In the workshop, a breaker's tank lid and its mechanism hood are lifted off by eye bolts. Each eye bolt needs a threaded anchor on thin sheet.

- Eye bolt: M8, screwed in square to the sheet.
- Two anchors sit on the lid, which is stainless 304, 3.04 mm thick. One sits on top of the hood, which is mild steel, 1.9 mm thick. The same part serves both.
- The sheet under the anchor must not be pierced: the lid holds gas, and the hood keeps out rain.
- Worst load: the hood hangs from a single anchor. It weighs an estimated 9 kg, so about 90 N.
- The anchors stay outdoors for the breaker's whole life, mostly without a bolt in them.
- 4,500 a year.

An anchor that may not pierce the sheet has to sit on top of it, so this is a round nut with a wide foot, welded all round. It is turned from stainless 304, because it stands in the weather and its thread must still take a bolt years later.

The body is 20 mm in diameter and 15 mm high, because a standard M8 eye bolt has 13 mm of thread below its collar. In a nut only one diameter high, 8 mm, the bolt would meet the sheet with the collar still 5 mm above the nut, and tightening it would push on the sheet and pull at the weld. At 15 mm the collar seats, and the thread ends 2 mm above the sheet. Towards the sheet the body flares in a cone to a foot 27 mm across, whose edge is 1 mm thick. The weld then runs round π × 27 = 85 mm, and the hood's 90 N loads it with about 1 N per millimetre. The wide foot also spreads the pull over the hood's 1.9 mm sheet.

The thread goes right through the nut; the unbroken sheet closes it below. Left open above, it would hold rain, and on the hood that would in time rust through the 1.9 mm of mild steel at the bottom. So each nut is closed by a greased stainless screw M8 x 10 with a sealing washer, which stays in whenever the eye bolt is out. The screw ends at least 5 mm above the sheet, so it tightens on its washer. The top edge has a 1 mm chamfer.

CAD program (build123d, mm):

```python
"""Lifting nut. Takes an eye bolt for lifting the lid or the hood off."""

from build123d import *

LIFTING_M = 8
LIFTING_D = 20
LIFTING_H = 15  # a standard M8 eye bolt has 13 of thread below its collar
LOW = (Align.CENTER, Align.CENTER, Align.MIN)
CUT = Mode.SUBTRACT


def outline(*points):
    """A polygon; a third number on a point rounds that corner."""
    flat = [(p.X, p.Y) if isinstance(p, Vector) else p for p in points]
    if sum(p[0] * q[1] - q[0] * p[1] for p, q in zip(flat, flat[1:] + flat[:1])) < 0:
        flat.reverse()
    with BuildSketch() as sketch:
        Polygon(*[p[:2] for p in flat], align=None)
        for p in flat:
            if len(p) == 3:
                fillet(sketch.vertices().sort_by_distance((p[0], p[1], 0))[0], p[2])
    return sketch.sketch


def bore(d, z0, z1, *places):
    """Drills along z in the open part."""
    with Locations(*[Vector(p) + Vector(0, 0, min(z0, z1)) for p in places or [(0, 0)]]):
        Cylinder(d / 2, abs(z1 - z0), align=LOW, mode=CUT)


def turn(*points, mode=Mode.ADD):
    """Revolves a profile of (radius, z) into the open part."""
    revolve(Plane.XZ * outline(*points), Axis.Z, mode=mode)


r = LIFTING_D / 2
with BuildPart() as nut:
    turn((0, 0), (r + 3.5, 0), (r + 3.5, 1), (r, 3.5), (r, LIFTING_H - 1), (r - 1, LIFTING_H), (0, LIFTING_H))
    bore(LIFTING_M, 0, LIFTING_H)  # closed by a sealed screw M8 x 10 whenever the eye bolt is out

result = nut.part
```
